We need the body of a 12 W underwater lamp for 200 m depth (20 bar). Distances are behind the window's front face, in mm.

1. Window: glass, 36 across and 6 thick, bevelled to 34.8 at its back, sealed round its edge by an O-ring of 2 mm cord at 3. A screwed ring, M43 x 1, with its thread from 2 to 9, keeps it in.
2. Light source: an LED module 30.8 across, with a reflector of the same width whose front stands 12 above the module's back. It must not touch the glass. All its heat leaves through the body.
3. Behind the module, 70 mm of two thin leads are coiled up.
4. At the back, in the middle: a cable fitting, M10 x 1, stud 6 long, face seal.
5. A clamp, bore 36 and 12 wide, grips the body from 28 to 40.
6. Salt and fresh water; 120 a year.

Every neighbour is round and on one axis, so the body is a turned piece. Aluminium carries the 12 W to the water, and anodising protects it.

From the front, the glass sits in a 36.1 bore on a ledge that narrows to 31 mm. At 20 bar the water presses it there with 2.0 kN, which is about 10 MPa on the ring of ledge that the bevel leaves in contact. A groove 39 mm across squeezes the O-ring by 25%. The M43 thread outside ends in a relief.

The LED rests on a second ledge at 18.5 mm, which leaves the reflector 0.5 mm from the glass. That ledge is 3.5 mm wide and leads the heat into a wall of over 5 mm. Behind it a chamber, 24 mm across and 19.5 deep, takes the coiled leads.

Outside, a cone brings the 47 mm head down to 36 mm for the clamp; the plain part runs from 23 to 45 mm. The back is 8 mm thick, enough for the fitting's whole stud. In all the body is 46 mm long.

The model, in build123d:

```python
"""Lamp body."""

from build123d import *

GROOVE_W = 2.8
PORT_D = 10
GLASS_T = 6
FRONT_OUT = [(43, -9.5), (43, -0.7), (41.6, 0)]
FRONT_IN = [(36.1, -GLASS_T), (36.1, -0.5), (36.7, 0)]
FRONT_RELIEF, GLASS_GROOVE = (41.6, -9.5, -7.5), (39, -3 - GROOVE_W / 2, -3 + GROOVE_W / 2)
LAMP_D, LAMP_L, LED_Z = 36, 46, -18.5  # the reflector stays 0.5 clear of the glass
LAMP_OUT = [(34, -LAMP_L), (LAMP_D, -45), (LAMP_D, -23), (47, -15), (47, -9.5), *FRONT_OUT]
LAMP_IN = [(PORT_D, -LAMP_L), (PORT_D, -38), (24, -38), (24, LED_Z), (31, LED_Z), (31, -GLASS_T), *FRONT_IN]


def half_section(outside, inside=(), grooves=(), recesses=()):
    """What is revolved about z. Grooves are cut from outside and recesses from inside: (diameter, from, to)."""
    inside = list(inside)
    if not inside or inside[0][1] > outside[0][1]:
        inside.insert(0, (0, outside[0][1]))
    if inside[-1][1] < outside[-1][1]:
        inside += [(0, inside[-1][1]), (0, outside[-1][1])]
    with BuildSketch(Plane.XZ, mode=Mode.PRIVATE) as sketch:
        with BuildLine():
            ends = [(inside[0], outside[0][:2]), (inside[-1], outside[-1][:2])]
            for a, b in [*zip(outside, outside[1:]), *zip(inside, inside[1:]), *ends]:
                start, end = (a[0] / 2, a[1]), (b[0] / 2, b[1])
                if len(b) == 3:
                    RadiusArc(start, end, -b[2])
                elif start != end:
                    Line(start, end)
        make_face()
        for cuts, side in ((grooves, Align.MIN), (recesses, Align.MAX)):
            for d, z0, z1 in cuts:
                with Locations((d / 2, z0)):
                    Rectangle(d / 2, z1 - z0, align=(side, Align.MIN), mode=Mode.SUBTRACT)
    return sketch.sketch


outside = LAMP_OUT
inside = LAMP_IN
grooves = [FRONT_RELIEF]
recesses = [GLASS_GROOVE]

with BuildPart() as piece:
    revolve(half_section(outside, inside, grooves, recesses), Axis.Z)

result = piece.part
```
